- Rests a back-worn drive unit against the small of the wearer's back.
- Fixed to a flat plate, 121 mm high: 190 mm wide for its lower 54 mm, then narrowing to 132 mm at its top. Datum: the plate's middle, 27 mm above its foot.
- The plate has two openings on its middle line: one 92 mm wide, from 12 mm below the datum to 16 mm above it, and one 120 mm wide, from 44 to 76 mm above it.
- Screw heads stand 1.7 mm out of the plate: eight at 66 and 86 mm to either side, 15 mm above and below the datum; four at 22 mm to either side, 36 and 84 mm up.
- Hip padding begins 96 mm to either side.
- The front may stand at most 50 mm off the plate.
- Push: up to 100 N, moving as the wearer bends.
- It comes off for washing, often, and its edge must stand being pulled.
- 100 a year.

A flat slab would press on its edges, because the small of the back is hollow. The pad is a dome instead, 34 mm thick in the middle and falling away to all sides, so it fills the hollow and rolls with the wearer.

It is 188 mm wide and 110 mm high, and ends 2 mm short of the hip padding. The dome is 180 × 102 mm at its foot, but its steep sides bear nothing: with the foam pressed in by 6 mm, the wearer rests on an oval of about 156 × 78 mm, and 100 N are about 9 kPa. The pad's back is flat, and the foam gives way over the low screw heads. Four of them, the upper two at 22 mm and the lower two at 86 mm, come partly under the bound rim, which may ride up to 1.7 mm off the plate there. The tape goes on solid plate, clear of the two openings and of the pad's upper corners, which stand up to 10 mm past the plate's sloping sides.

A rim, 4.5 mm thick at its root and rounded off outward, stands 4 mm out all round. It takes the binding, and gives fingers a firm edge when the pad is peeled off its tape.

A die or a hot wire cannot cut the dome from sheet in one piece, so the foam is pressed in a two-part mould. The shape only narrows towards the front, so it leaves the mould in a straight pull.

The part in build123d (millimetres):

```python
"""Lumbar pad. x points up, y to the wearer's right, z from the plate to the wearer; the origin lies on the plate's face, 28 above the brief's datum."""

import math
from build123d import *

LUMBAR = (188, 110, 34)
LUMBAR_RIM = (4, 5)


def polar(r, degrees):
    return Vector(r * math.cos(math.radians(degrees)), r * math.sin(math.radians(degrees)))


def oval(degrees, full):
    """The point in that direction on an oval of radius 1; full: 2 is a circle, 4 nearly a square."""
    ray = polar(1, degrees)
    return ray / (abs(ray.X) ** full + abs(ray.Y) ** full) ** (1 / full)


def pebble(width, height, full, z0, z1, crown, inset=0, centre=0, count=12):
    """A smooth body: an oval at z0 that draws in, more and more, to a flat at z1, here about 22 x 100. Its sections lie at even steps."""
    half, rise = width / 2 - inset, z1 - z0 - math.copysign(inset, z1 - z0)
    side = Edge.make_spline([(half * (p := oval(6 * k, crown)).X, rise * p.Y) for k in range(14)])
    sections = []
    for k in range(count):
        wide, z, _ = side.position_at(k / (count - 1))
        points = [(wide * (p := oval(15 * i, full)).X, centre + (wide + (height - width) / 2) * p.Y, z0 + z) for i in range(24)]
        sections.append(Wire([Edge.make_spline(points, periodic=True, parameters=list(range(25)))]))
    return Solid.make_loft(sections)


(width, height, thick), (rim, rim_t) = LUMBAR, LUMBAR_RIM
with BuildPart() as pad:
    add(pebble(height - 2 * rim, width - 2 * rim, 4, 0, thick, 3))
    add(pebble(height, width, 4, 0, rim_t, 8))

result = pad.part
```
